A handle is tied to a round tool body by a rubber-faced strap, 25 mm wide and 2 mm thick, and this part must hold the strap at 71 N of pull, let it be drawn tighter by its tail, and free it by thumb without tools. It turns on a 5 mm pin in a fork 26 mm wide; measured from the pin's axis, the strap lies on a floor 16.5 mm below, coming from the tail behind and rising at 45° towards the body in front. The fork is open above, its back wall slopes from 13.8 mm behind and 11.5 mm below to 9.5 mm behind and 2.5 mm below, and the handle's neck beyond that wall is about 1 mm lower than the pin. The tool is used in damp rooms, and 150 locks a year are made.

An eccentric cam lets the pull itself do the holding. Its centre lies 5.5 mm behind the pin and its radius is 14.95 mm, so it bites 0.45 mm into the 2 mm strap. The strap's pull turns it tighter as long as friction exceeds 5.5 / 14.5 = 0.38. Seven notches, 0.6 mm deep, help it grip the rubber.

Pushing the top, 18 mm above the pin, or lifting the thumb tab turns it open. At 20° the cam has risen 5.5 × sin 20° = 1.9 mm and the strap runs free; there its back meets the fork's sloping wall. The other way, the tab lands on the neck after 5° of extra bite.

It is 25.4 mm wide, which covers the strap and leaves 0.3 mm each side in the fork. Powder-printed PA12 suits it: tough, unharmed by damp, and the notches need no cutter.

The model, in CadQuery:

```python
"""Strap lock, closed.

The origin is not the pin but the round tool body's axis, 66.5 mm in front of the pin and 18.5 mm below it.
X runs along the pin, Y forward to the body, Z up.
"""

import math

import cadquery as cq

PIN = cq.Vector(-66.5, 18.5)
PIN_HOLE = 5.2
STRAP_T = 2
FLOOR_Z = 2
PINCH = 0.45
LOCK_W = 25.4
THROW = 5.5
TAB_W = 3.5
TEETH, TOOTH_FROM, TOOTH_PITCH, TOOTH_H = 7, -98, 8, 0.6
LOCK_TOP, LOCK_BACK, LOCK_HEEL = [(-57.5, 36.5), (-61.5, 36.5)], cq.Vector(-74, 19.5), cq.Vector(-75.5, 3)
CAM, CAM_R = PIN - cq.Vector(THROW, 0), PIN.y - FLOOR_Z - STRAP_T + PINCH

# the back runs towards LOCK_HEEL and ends where it meets the cam circle
back = (LOCK_HEEL - LOCK_BACK).normalized()
from_cam = LOCK_BACK - CAM
along = from_cam.dot(back)
heel = LOCK_BACK + back * (math.sqrt(along**2 - from_cam.dot(from_cam) + CAM_R**2) - along)
cam_mid = CAM + cq.Vector(1, -1).normalized() * CAM_R

side = cq.Workplane("YZ", origin=(-LOCK_W / 2, 0, 0))

lock = (
    side.moveTo(CAM.x + CAM_R, CAM.y)
    .lineTo(*LOCK_TOP[0])
    .lineTo(*LOCK_TOP[1])
    .lineTo(LOCK_BACK.x, LOCK_BACK.y)
    .lineTo(heel.x, heel.y)
    .threePointArc((cam_mid.x, cam_mid.y), (CAM.x + CAM_R, CAM.y))
    .close()
    .extrude(LOCK_W)
)
lock = lock.faces(">Z").edges("|X").fillet(1.5)
lock = (
    lock.edges("|X")
    .edges(cq.selectors.NearestToPointSelector((0, LOCK_BACK.x, LOCK_BACK.y)))
    .fillet(6)
)

tooth = (
    cq.Workplane("XY")
    .polyline([(-TOOTH_H, 0.5), (TOOTH_H, -2), (TOOTH_H, 0.8)])
    .close()
    .extrude(LOCK_W)
    .val()
)
teeth = (
    side.center(CAM.x, CAM.y)
    .polarArray(CAM_R, TOOTH_FROM, TOOTH_PITCH, TEETH, fill=False)
    .eachpoint(lambda loc: tooth.moved(loc), useLocalCoordinates=True)
)
for cutter in teeth.vals():
    lock = lock.cut(cq.Workplane(obj=cutter))

# thumb tab; it lands on the neck at the end of the cam's reserve
tab = (
    cq.Workplane("YZ", origin=(-TAB_W / 2, 0, 0))
    .polyline([(-66, 26.5), (-75.5, 26), (-78, 24), (-78, 18.7), (-70, 18.7)])
    .close()
    .extrude(TAB_W)
)
pin_hole = side.center(PIN.x, PIN.y).circle(PIN_HOLE / 2).extrude(LOCK_W)

result = lock.union(tab).cut(pin_hole)
```
